Design the seat that joins a swivel caster to the end of a rocking arm on a driverless truck. Take the caster's swivel axis as datum.

Below is the caster's top plate, 138 mm square and 8 mm thick, with four M10 x 20 screws coming up through it on a 110 mm square. Above is the arm, a 15 mm steel plate on edge. Its foot runs fore and aft from 14 mm inboard of the axis to 1 mm outboard, and reaches 65 mm ahead of the axis.

For towing, an M16 jack screw comes down 42 mm inboard of the axis and presses on your part with up to 7 kN. The caster itself pushes up with up to 5.2 kN. The leg's wall is 94 mm inboard and its skirt 87 mm outboard. We build 400 a year, for indoor floors.

The jack screw is the hard case, because it presses beside the arm and not under it. From the screw to the arm's near face is 42 − 14 = 28 mm, so 7 kN bends the plate with 196 N·m. Across a 150 mm width and 15 mm thickness that is 35 MPa, or about 70 if only half the width works. S355 has ample reserve.

The same 15 mm takes the caster's screws. They reach 12 mm into it, more than one diameter of M10, so the holes are threaded and no nuts are needed on top.

The plate is 150 mm square: it covers the caster's 138 mm plate all round and stays clear of wall and skirt. Corners are rounded to 12 mm. It is laser-cut, tapped on the 110 mm square, and welded to the arm's foot.

The model, in CadQuery:

```python
"""Rocker pad."""

import cadquery as cq

PAD_T = 15
CASTER_PITCH = 110
ROCKER_PAD = 150

result = (
    cq.Workplane("XY")
    .rect(ROCKER_PAD, ROCKER_PAD)
    .extrude(PAD_T)
    .edges("|Z")
    .fillet(12)
    .cut(
        cq.Workplane("XY")
        .rarray(CASTER_PITCH, CASTER_PITCH, 2, 2)
        .circle(10 / 2)
        .extrude(PAD_T)
    )
)
```
